This part hangs on the left hip's pitch drive in a walking robot and houses its roll drive; with the origin on the roll axis, x outward, y back and z up, the pitch hub faces it at x = -61, z = 13, is 64 across with six M5 threads and two 4 mm dowels on a 48 mm circle, and lies in a pelvis recess 105 wide. The roll drive's output is at y = 41, its body 75 wide, its 88 mm flange seated at y = 34.3 by eight M3 screws on an 81.5 mm circle, four of which run on to an 89 mm cover at y = -40.5; a yoke swings round all this at 50.5 mm radius, from 20 degrees inward to 100 outward, with cheeks at y = ±41. Peak torques are 103 N m in pitch and 100 in roll, a lead with an 8.2 mm plug passes between the drives, an outer trim cover needs one M3 thread at y = -3, z = 54, and 60 are made yearly.

Two bores cross at right angles here, with seats facing three ways, so the housing is milled from a 7075 block from four sides. The drum is 100 across and its room 87, which leaves a 6.5 mm wall inside the yoke's sweep. Over the top it is thinner, since the neck's 52 mm radius about z = 13 trims it: 3.5 mm over the opening, and at the drum's end faces 0.8 mm round the chamfered mouth of the cover's bore and 1.3 mm round the flange's recess. Both lips thicken to 5 mm or more at their seats.

The pelvis hides the pitch hub's screws. They are reached from outside, through an opening that crosses the still empty drum to a 6 mm floor; each carries 103 / (6 × 0.024) = 715 N. The opening stops at y = 26, so the 8 mm land under the roll drive's flange stays whole. It is over 100 mm deep, so its corners have radii above 10 mm for a long, thick cutter.

Four flange screws are threaded into the land and four pass through it to the cover. A 9 mm slot in the floor lets the plug through, and a rib inside the opening carries the trim cover's thread.

CAD program (CadQuery, mm):

```python
"""Left hip housing."""

import math
import cadquery as cq

LEAD_IN = 0.4  # chamfer on bores, spigots and seats
GAP = 0.5  # running gap between two links
CLEAR = {3: 3.4, 5: 5.5}

# the large drive, on the output face: hub, bolt circle, screws, their thread, dowels
LARGE_HUB, LARGE_CIRCLE, LARGE_BOLTS, LARGE_BOLT, LARGE_DOWEL = 64, 48, 6, 5, 4
# the medium drive, in the drum: housing outside, flange, its bolt circle and screws
MEDIUM_BODY, MEDIUM_FLANGE, MEDIUM_FLANGE_CIRCLE, MEDIUM_FLANGE_SCREWS = 75, 88, 81.5, 8

FLANGE_START, FLANGE_T, FLANGE_BOLT = 3.7, 3, 3
FLANGE_SEAT = FLANGE_START + FLANGE_T
LAND = 8  # a drive's flange is screwed to a ring this thick
PILOT, PILOT_WALL = 1.2, 3  # the ring that centres a link on a drive's hub
COVER_RIM = 3.5
HIP_X = 127
HIP_DROP = 13
HIP_OUTPUT = 66
HIP_R, HIP_W, HIP_NECK_R, HIP_CROWN, HIP_NECK_FOOT = 50, 40.5, 52, 16, -23
HIP_COVER_D = 89
HIP_FLOOR = 6
HIP_OPENING = (-36, 26, -16)
HIP_RIB_END = 14
HIP_COVER_SCREW = (-3, 54)


def polar(radius, angle):
    return radius * math.cos(math.radians(angle)), radius * math.sin(math.radians(angle))


def ring_of(diameter, count, first=0):
    return [polar(diameter / 2, first + 360 * k / count) for k in range(count)]


def across_x(x, y=0, z=0):
    """The workplane at x, in which a sketch has y and z."""
    return cq.Workplane("YZ", origin=(x, y, z))


def tangent(u, v, radius, side):
    """Where a line from (u, v) touches the circle about the origin, anticlockwise of it if side is 1."""
    return polar(radius, math.degrees(math.atan2(v, u) + side * math.acos(radius / math.hypot(u, v))))


def spun(profile):
    """A solid of revolution about y, through (radius, y)."""
    return cq.Workplane("XY").polyline(profile).close().revolve(360, (0, 0, 0), (0, 1, 0))


def hip_skin():
    crown = (HIP_CROWN, HIP_DROP + HIP_NECK_R + 1)
    corner = -math.sqrt(HIP_R**2 - HIP_NECK_FOOT**2)
    skin = (
        cq.Workplane("XZ")
        .moveTo(face, HIP_NECK_FOOT)
        .lineTo(corner, HIP_NECK_FOOT)
        .threePointArc(polar(HIP_R, -60), tangent(*crown, HIP_R, -1))
        .lineTo(*crown)
        .lineTo(face, crown[1])
        .close()
        .extrude(HIP_W, both=True)
        .edges(cq.selectors.NearestToPointSelector((corner, 0, HIP_NECK_FOOT)))
        .fillet(6.5)
    )
    above_neck = (
        across_x(face, z=HIP_DROP)
        .moveTo(-70, 0)
        .lineTo(-HIP_NECK_R, 0)
        .threePointArc((0, HIP_NECK_R), (HIP_NECK_R, 0))
        .lineTo(70, 0)
        .lineTo(70, 77)
        .lineTo(-70, 77)
        .close()
        .extrude(HIP_R + 1 - face)
    )
    round_neck = (
        across_x(face, z=HIP_DROP)
        .rect(140, 180)
        .circle(HIP_NECK_R)
        .extrude(-HIP_R - GAP - face)
    )
    return skin.cut(above_neck).cut(round_neck)


def hip_opening():
    """Toward the outside, for the screws of the pitch drive."""
    y0, y1, foot = HIP_OPENING
    depth = HIP_R + 1 - HIP_RIB_END
    bounds = (
        across_x(HIP_RIB_END)
        .moveTo((y0 + y1) / 2, (foot + 70) / 2)
        .rect(y1 - y0, 70 - foot)
        .extrude(depth)
    )
    return (
        across_x(HIP_RIB_END, z=HIP_DROP)
        .circle(HIP_NECK_R - 3.5)
        .extrude(depth)
        .intersect(bounds)
        .edges("|X")
        .fillet(10.5)
    )


face = HIP_OUTPUT - HIP_X

pilot_ring = (
    across_x(face, z=HIP_DROP)
    .circle(LARGE_HUB / 2 + PILOT_WALL)
    .circle(LARGE_HUB / 2)
    .extrude(-PILOT)
    .faces("<X")
    .edges(cq.selectors.RadiusNthSelector(0))
    .chamfer(0.3)
)
housing = hip_skin().union(pilot_ring)

# The seat of the roll drive: a recess for its flange and a bore that centres it
mouth = HIP_W + GAP
seat = mouth - FLANGE_SEAT
land_end = seat - LAND
recess, body = (MEDIUM_FLANGE + 0.6) / 2, MEDIUM_BODY / 2
housing = housing.cut(
    spun(
        [
            (0, mouth),
            (recess, mouth),
            (recess, seat),
            (body + LEAD_IN, seat),
            (body, seat - LEAD_IN),
            (body, land_end),
            (0, land_end),
        ]
    )
)

# The flange screws that run on through a drum into its cover keep clear of the cable; the others are threaded into the link
flange_spots = ring_of(MEDIUM_FLANGE_CIRCLE, MEDIUM_FLANGE_SCREWS, 180 / MEDIUM_FLANGE_SCREWS)
cover_spots = [spot for spot in flange_spots if abs(spot[1]) > 0.45 * MEDIUM_FLANGE_CIRCLE]
land_spots = [spot for spot in flange_spots if spot not in cover_spots]
for spots, diameter in ((land_spots, FLANGE_BOLT), (cover_spots, CLEAR[FLANGE_BOLT])):
    housing = housing.cut(
        cq.Workplane("XZ", origin=(0, seat, 0)).pushPoints(spots).circle(diameter / 2).extrude(LAND)
    )

# The room round the drive, where its cover sits on a ledge
cover = HIP_COVER_D / 2
housing = housing.cut(
    spun(
        [
            (0, -HIP_W),
            (cover + 0.3, -HIP_W),
            (cover, -HIP_W + 0.3),
            (cover, -HIP_W + COVER_RIM),
            (cover - 1, -HIP_W + COVER_RIM),
            (cover - 1, land_end),
            (0, land_end),
        ]
    )
)

# The opening, and the deeper pocket round the rib of the cover's screw, with its corners rounded for the cutter
opening = hip_opening()
rib = (
    across_x(HIP_RIB_END, HIP_COVER_SCREW[0], (HIP_COVER_SCREW[1] + 70) / 2)
    .slot2D(70 - HIP_COVER_SCREW[1] + 9, 9, 90)
    .extrude(HIP_R + 1 - HIP_RIB_END)
)
housing = housing.cut(opening)
inner_pocket = (
    opening.cut(rib)
    .faces("<X")
    .wires()
    .toPending()
    .offset2D(-10.3)
    .offset2D(10.3)
    .extrude(face + HIP_FLOOR - HIP_RIB_END, combine=False)
)
housing = housing.cut(inner_pocket)

# The holes by which the link is screwed and dowelled to the hub
output_spots = ring_of(LARGE_CIRCLE, LARGE_BOLTS, 180 / LARGE_BOLTS)
link_dowel_spots = [spot for spot in ring_of(LARGE_CIRCLE, LARGE_BOLTS // 2) if abs(spot[1]) > 1]
for spots, diameter in ((output_spots, CLEAR[LARGE_BOLT]), (link_dowel_spots, LARGE_DOWEL)):
    housing = housing.cut(
        across_x(face, z=HIP_DROP).pushPoints(spots).circle(diameter / 2).extrude(HIP_FLOOR)
    )
housing = housing.cut(
    across_x(face - PILOT, -11, HIP_DROP).slot2D(22 + 9, 9).extrude(PILOT + HIP_FLOOR)
)

# Tapped hole for the cover's screw, drilled three pitches deeper
for diameter, depth in ((3, 7), (2.5, 8.5)):
    housing = housing.cut(
        across_x(HIP_RIB_END, *HIP_COVER_SCREW).circle(diameter / 2).extrude(-depth)
    )

result = housing
```
